Back half of a toy robot's torso, which also houses its cells. Datum: floor under the neck; x left, y back, z up, mm.

- Front half at y 0: z 20.5 to 48.5, 48.6 wide at the hip, 35 at the top. Its 3.4 bosses at (±10.5, 45.1) and (±17.6, 26.2) enter by 0.8; 1.7 screws from behind. A rib of it ends 0.1 in front of the door's nut.
- Four LR44 cells (11.6 × 5.4) in two upright stacks at x ±6.5, z 35.
- Four spring contacts, 9.2 wide, 0.2 thick, seats 14 apart, with 3 mm lugs for leads in front.
- Pull ribbon, 6 wide, 0.1 thick, glued to the front of the bay's floor; it comes through at the right end and runs between floor and cells.
- Door 28 × 14.4, with a 6.8 ear round its screw, flush in a back that leans 12 degrees; a tongue at its right end, an M2.5 screw at x 16.4 into a steel nut (5 × 2).
- Arm pegs 3.6, axes through (±19.6, 43.8), rising 17 degrees; flanges 6 across hold them inside.
- Neck 9.6 × 8.4 enters the top; the base's roof, 1.3 thick, closes round the waist in a 17.2 × 11.2 hole.
- Falls from 0.93 m; 200,000 a year.

The cells must load from behind, so the bay is sunk into the back and moulded with the shell in ABS. It is 25 mm wide, and its floor lies 2 mm in front of the seam, which gives the 11.6 mm cells their depth.

Grooves at top and bottom hold the contacts by their edges. The lips over them stand 11 mm apart, against 10.8 mm of cells, so in a fall the cells hit plastic before they flatten a spring. Slots in the floor let the lugs through to the leads.

The door's screw will be used often, so it gets a steel nut. The nut is pressed in from the front, and the screw pulls it against its seat. Such a nut measures 4.82 to 5 mm across flats. A plain pocket of 4.94 mm would grip the largest, but leave the smallest 0.12 mm of play, and it would drop out before the halves are closed. So the pocket is 5.1 mm across flats, which clears them all, and crush ribs on its upper and lower flats stand 4.7 mm apart: they grip the smallest nut by 0.12 mm and the largest by 0.3 mm. In the closed torso a rib of the front half keeps the nut in. At the other end a notch behind the wall catches the tongue. The core reaches it from inside, so no slide is needed.

Half collars for the arms, half the neck's opening and half a flanged waist lie on the seam and close with the front shell. Walls are 1.2 mm, those of the bay 1.1 mm.

The part in build123d (millimetres):

```python
"""Torso rear."""

from functools import cache
from math import atan2, cos, degrees, radians, sin, tan
from build123d import *

REAR = 1
LEFT, RIGHT = BOTH = (1, -1)
BELOW = (Align.CENTER, Align.CENTER, Align.MAX)
wall, rib = 1.2, 1.1
draft = 1
skin_draft = 2  # outer skin
core_draft = 0.6  # bosses and pockets
shut_draft = 3  # openings in which steel shuts on steel
play, lead_in = 0.1, 0.3
fit = 0.2  # clearance across a seat, twice what a moulding strays
far = 30  # past every wall
clearance_d = 1.9
counterbore_d = 3.5
boss_d, tube_d = 3.4, 5.4
boss_entry = 0.8  # each front boss enters its rear tube so far, and locates the shells
screw_seat = boss_entry + rib
neck_spigot = (9.6, 8.4)
flange, flange_gap = 1.5, 0.2  # neck and waist reach under the wall that holds them
torso_edge = 2.4
seat_row, hip_row, top_row = torso_rows = ((22.9, 18.6, 12.5), (27, 21.9, 13.8), (46.1, 15.1, 9.7))
torso_bottom, torso_top = seat_row[0] - torso_edge, top_row[0] + torso_edge
chest_lean = degrees(atan2(hip_row[2] - top_row[2], top_row[0] - hip_row[0]))
waist_spigot = (17, 11)
upper_screws = [(hand * 10.5, 45.1) for hand in BOTH]
lower_screws = [(hand * 17.6, 26.2) for hand in BOTH]
torso_screws = upper_screws + lower_screws
shoulder_x, shoulder_z, shoulder_rise = 19.6, 43.8, 17
collar_d, collar_flare, collar_edge, collar_depth = 7.7, 10, 0.6, 2.3
arm_peg_d = 3.6
arm_flange_d = 6
bearing_length = 3.2
base_wall = 1.3
cell_d = 11.6
cell_x = 6.5
bay_z, bay_width, bay_height, bay_floor = 35, 25, 14, -2
stack_room, lip_reach, groove = 11, 0.9, 0.4  # lips over the contacts' edges hold them to the wall, and stop the cells before a finger yields
divider_height, divider_y = 1.6, 6
ribbon_width = 6
ribbon_slot = 1
door_width, door_height, door_corner = 28.2, 14.6, 1
door_screw, door_ear_d, door_seat, door_lip = (16.4, bay_z), 7, 12.6, 1.3
backing = 1.3
backing_height = 10.6
tongue_reach = 2
door_screw_d = 2.5
nut_flats = 5
nut_height = 2
nut_y = 7.9
nut_rib_gap, nut_rib_d = 4.7, 0.6  # crush ribs above and below the nut, which may be only 4.82 across flats
frame_width = 9.2
tab_width = 3
tab_slot = (tab_width + 2 * play, 1)


def slope(angle):
    return tan(radians(angle))


def post(x, z, d, start, end, taper=core_draft):
    """A round post or hole along Y, d across at start and narrower toward end."""
    length, foot = abs(end - start), Plane((x, start, z), x_dir=(0, 0, 1), z_dir=(0, end - start, 0))
    return Solid.make_cone(d / 2, d / 2 - length * slope(taper), length, foot) if taper else Solid.make_cylinder(d / 2, length, foot)


def prism(sketch, start, end, taper=0):
    """A sketch of (x, z), drawn along Y from start to end, and narrower toward end."""
    face = sketch.face()
    with BuildPart() as solid:
        extrude(face if face.normal_at().Z > 0 else -face, abs(end - start), taper=taper)
    forward = Rot(90, 0, 0) * solid.part
    return Pos(0, start, 0) * (forward if end < start else forward.mirror(Plane.XZ))


def block(x, z, width, height, start, end, taper=core_draft, corner=0):
    """A rectangular block or pocket along Y, width by height at start and narrower toward end."""
    if taper < 0:
        grow = abs(end - start) * slope(-taper)
        return block(x, z, width + 2 * grow, height + 2 * grow, end, start, -taper, corner and corner + grow)
    with BuildSketch() as section, Locations((x, z)):
        if corner:
            RectangleRounded(width, height, corner)
        else:
            Rectangle(width, height)
    return prism(section.sketch, start, end, taper)


def crosswise(y, z, d, start, end):
    """A cylinder along X."""
    return Solid.make_cylinder(d / 2, abs(end - start), Plane((min(start, end), y, z), z_dir=(1, 0, 0)))


def half(side, seam=0):
    """All that lies on one side of a seam."""
    return block(0, far, 5 * far, 5 * far, seam, seam + side * far, 0)


def cushion(rows, radius, side):
    """Half of a body with flat, drafted faces and round edges, through rows of (z, half width, half depth)."""
    corners = []
    for k, (z, width, depth) in enumerate(rows):
        way = (k == 0) - (k == len(rows) - 1)
        lean = way and (rows[k + way][1] - width) / (rows[k + way][0] - z)
        for y in (-wall, depth):
            drawn_in = y * slope(skin_draft)
            corners += [(hand * (width + (lean * way - 1) * drawn_in), side * y, z + way * drawn_in) for hand in BOTH]
    with BuildPart() as body:
        ConvexPolyhedron(corners)
        offset(amount=radius)
    return body.part


def tube(x, z, seam=0):
    """A rear shell's screw tube, before it is cut off at the wall."""
    return post(x, z, tube_d, seam, seam + far, -core_draft)


def counterbore(x, z, seam=0):
    """The way of a screw from behind, down to its seat."""
    return post(x, z, counterbore_d, seam + screw_seat, seam + far, -core_draft)


def tube_bore(x, z, seam=0):
    """Counterbore, clearance hole and the socket for the front boss."""
    socket = post(x, z, boss_d + play, seam + boss_entry, seam, -2 * shut_draft)
    return counterbore(x, z, seam) + post(x, z, clearance_d, seam + screw_seat, seam, -core_draft) + socket


def spigot(size, top, under, side):
    """Half of the flanged spigot of neck or waist. The next shells close round it, and their wall runs from top to under."""
    width, depth = size
    foot = under - flange_gap - wall / 2
    stem = block(0, (top + foot + wall / 2) / 2, width, top - foot + wall / 2, 0, side * depth / 2, shut_draft)
    return stem + block(0, foot, width + 2 * flange, wall, 0, side * (depth / 2 + flange))


def spigot_hole(size, top, side, room=fit):
    """The opening for one half of a spigot."""
    width, depth = size
    return block(0, top, width + room, 4 * wall, 0, side * (depth + room) / 2, shut_draft)


@cache
def torso_skin(side, inset=0):
    return cushion(torso_rows, torso_edge - inset, side)


def chest(side, depth=0):
    """The plane of the chest or the back, so far under the skin; it looks outward."""
    out = Vector(0, side * cos(radians(chest_lean)), sin(radians(chest_lean)))
    return Plane(Vector(0, side * hip_row[2], hip_row[0]) + out * (torso_edge - depth), x_dir=(1, 0, 0), z_dir=out)


def layer(solid, side, outer, inner):
    """What of a solid lies between two depths under the chest or the back."""
    return solid.split(chest(side, inner)).split(chest(side, outer), Keep.BOTTOM)


def shoulder(hand):
    """The middle of a collar's face: X points out along the shoulder's axis, Y square to it in the seam, Z to the front."""
    out = (hand * cos(radians(shoulder_rise)), 0, sin(radians(shoulder_rise)))
    return Plane((hand * shoulder_x, 0, shoulder_z), x_dir=out, z_dir=(0, -1, 0))


def collar(hand):
    root_d = collar_d + 2 * collar_depth * slope(collar_flare)
    with BuildPart() as ring:
        Cone(root_d / 2, collar_d / 2, collar_depth, align=BELOW)
        fillet(ring.edges().sort_by(Axis.Z)[-1], collar_edge)
    return shoulder(hand).location * Rot(0, 90, 0) * ring.part


def bearing_pad(hand, side):
    """Lengthens a collar's bore inward, and gives the arm's flange a square seat."""
    pad = block((-bearing_length - wall) / 2, 0, bearing_length - wall, arm_flange_d, 0, side * far, -core_draft)
    return Pos(hand * shoulder_x, 0, shoulder_z) * Rot(0, hand * (90 - shoulder_rise) - 90, 0) * pad & torso_skin(side, wall / 2)


def shoulder_bores():
    return [shoulder(hand).location * crosswise(0, 0, arm_peg_d + play, -2 * collar_depth, far) for hand in BOTH]


def waist_way(side):
    """The hollow of the waist, for the leads to the board."""
    width, depth = waist_spigot
    return block(0, seat_row[0] - far / 2, width - 2 * wall, far, 0, side * (depth / 2 - wall), shut_draft)


@cache
def torso_half(side):
    """What both torso shells share: the hollow body, the shoulder collars, the neck's seat and the waist."""
    with BuildPart() as shell:
        add([torso_skin(side), *map(collar, BOTH)])
        add(spigot(waist_spigot, torso_bottom, torso_bottom - base_wall, side))
        add(half(side), mode=Mode.INTERSECT)
        add([torso_skin(side, wall), spigot_hole(neck_spigot, torso_top, side), waist_way(side)], mode=Mode.SUBTRACT)
        add([bearing_pad(hand, side) for hand in BOTH])
        add(shoulder_bores(), mode=Mode.SUBTRACT)
    return shell.part


def door_prism(grow=0):
    """The outline of the door, with the ear for its screw, drawn through the back."""
    with BuildSketch() as outline, Locations((0, bay_z)):
        RectangleRounded(door_width + 2 * grow, door_height + 2 * grow, door_corner + grow)
        SlotCenterPoint((door_screw[0] / 2, 0), (door_screw[0], 0), door_ear_d + 2 * grow)
    return prism(outline.sketch, 0, far)


def ear(d, start, taper):
    """The sunk end of the door, from its backing to its screw."""
    inner = cell_x + cell_d / 2 - rib
    return post(*door_screw, d, start, far, taper) + block((inner + door_screw[0]) / 2, bay_z, door_screw[0] - inner, d - play, start, far, taper)


def tongue_notch():
    """Takes the door's tongue behind the wall of the back."""
    notch = block(-door_width / 2, bay_z, 2 * (tongue_reach + 2 * lead_in), backing_height + 2 * fit, 0, far, 0)
    return layer(notch, REAR, wall - play, wall + backing + rib)


def bay():
    """All that is sunk into the back: the room for the cells, the contacts' grooves, the door's recess and the hole for its screw."""
    with BuildPart() as room:
        add(block(0, bay_z, bay_width, stack_room, bay_floor, far, -core_draft))
        for way in BOTH:
            divider = (0, bay_z + way * stack_room / 2, 2 * cell_x - cell_d - 2 * play, 2 * divider_height)
            add(block(*divider, bay_floor, divider_y), mode=Mode.SUBTRACT)
        for hand in BOTH:
            add(block(hand * cell_x, bay_z, frame_width - 2 * lip_reach, bay_height, bay_floor, far, -core_draft))
            add([block(hand * cell_x, bay_z + way * (bay_height - groove) / 2, frame_width + fit, groove, bay_floor, far, -core_draft) for way in BOTH])
    screw_hole = post(*door_screw, door_screw_d + lead_in, nut_y, door_seat, -draft)
    return [room.part, layer(door_prism(), REAR, -wall, wall), ear(door_ear_d - 2 * play, door_seat - door_lip, -draft), screw_hole]


def nut_pocket():
    with BuildSketch() as hexagon, Locations(door_screw):
        RegularPolygon((nut_flats + play) / 2, 6, major_radius=False)
    with BuildSketch() as mouth:
        offset(hexagon.sketch, lead_in / 2, kind=Kind.INTERSECTION)
    with BuildSketch() as ribbed:
        add(hexagon.sketch)
        with Locations(door_screw), GridLocations(0, nut_rib_gap + nut_rib_d, 1, 2):
            Circle(nut_rib_d / 2, mode=Mode.SUBTRACT)
    front = nut_y - nut_height
    # the mouth runs on between the flats, and so slopes the front ends of the crush ribs
    return prism(ribbed.sketch, nut_y, front) + prism(mouth.sketch, front, front + 3 * lead_in, 30)


@cache
def make_torso_rear():
    inside = torso_skin(REAR, wall / 2)
    beside_bay = (bay_width / 2 + rib / 2 + far / 2, bay_z, far)
    with BuildPart() as shell:
        add(torso_half(REAR))
        add(block(0, bay_z, bay_width + 2 * rib, bay_height + 2 * rib, bay_floor - rib, far, -core_draft) & inside)
        add(layer(door_prism(rib), REAR, wall / 2, wall + rib) & inside)
        add(block(*beside_bay, door_ear_d + 2 * rib, door_seat - door_lip - rib, far, -draft) & inside)
        add(block(*beside_bay, nut_flats + 2 * rib, nut_y - nut_height, door_seat, -draft) & inside)
        add([block(x, z, tube_d, tube_d + wall / 2, 0, far, -core_draft) & inside for x, z in upper_screws])
        add([tube(x, z) & inside for x, z in lower_screws])
        add([tube_bore(x, z) for x, z in torso_screws], mode=Mode.SUBTRACT)
        add([*bay(), tongue_notch(), nut_pocket()], mode=Mode.SUBTRACT)
        for way in BOTH:
            slots = [block(hand * cell_x, bay_z + way * (bay_height - tab_slot[1]) / 2, *tab_slot, bay_floor, bay_floor - rib, 0) for hand in BOTH]
            add(slots, mode=Mode.SUBTRACT)
        add(block((ribbon_slot - bay_width) / 2, bay_z, ribbon_slot, ribbon_width + 2 * fit, bay_floor, bay_floor - rib, 0), mode=Mode.SUBTRACT)
    return shell.part


result = make_torso_rear()
```
